Inside a square beam of a towing frame, a 12.7 mm release pin holds the beam down on a 25.4 mm anchor post. The beam's side walls are too far from the post to support the pin well, so a part is needed that supports it close by.

Requirements, with heights from the inner face of the beam's bottom wall:
- It stands on that wall, round the post, whose hole in the wall is 26.2 mm.
- The pin's axis crosses the post 22.65 mm up.
- The beam is 50.8 mm high and wide inside, subject to the tube's rolling tolerance. The next part inside it is 32 mm from the post's axis.
- In an emergency stop the post pulls on the pin with 28 kN, along the post's axis.
- It stays in the beam for life, in rain and road salt.
- Output: 8,000 a year.

Left to span the beam, the pin would cross a 12.7 mm gap on each side of the post: 14 kN × 12.7 mm = 178 N·m, or 890 MPa. A tube round the post closes that gap to 0.8 mm, and the pin works in double shear.

The sleeve is parted off drawn S355 tube, which welds to the beam's bottom wall. Its 27 mm bore is wider than the 26.2 mm hole below, so the beam guides the post and the sleeve does not. With an outside diameter of 38.1 mm the wall is 5.55 mm thick, and the pin bears on it with 14 kN / (12.7 × 5.55 mm) = 199 MPa.

It is 49 mm long, 1.8 mm short of the top wall, so it still slides into a tube at the low end of its tolerance. The 13.5 mm cross hole is drilled together with the beam's after welding, which keeps all the walls in line.

The model, in FreeCAD:

```python
"""Post sleeve."""

import FreeCAD as App
import Part
from FreeCAD import Vector

INCH = 25.4
HALF_INCH_HOLE = 13.5
WALL = 0.25 * INCH
RELEASE_Z = 29
SLEEVE_D, SLEEVE_BORE, SLEEVE_L = 1.5 * INCH, 27, 49

sleeve = Part.makeCylinder(SLEEVE_D / 2, SLEEVE_L).cut(
    Part.makeCylinder(SLEEVE_BORE / 2, SLEEVE_L)
)
cross_hole = Part.makeCylinder(
    HALF_INCH_HOLE / 2,
    2 * SLEEVE_D,
    Vector(0, -SLEEVE_D, RELEASE_Z - WALL),
    Vector(0, 1, 0),
)

result = sleeve.cut(cross_hole)
Part.show(result)
```
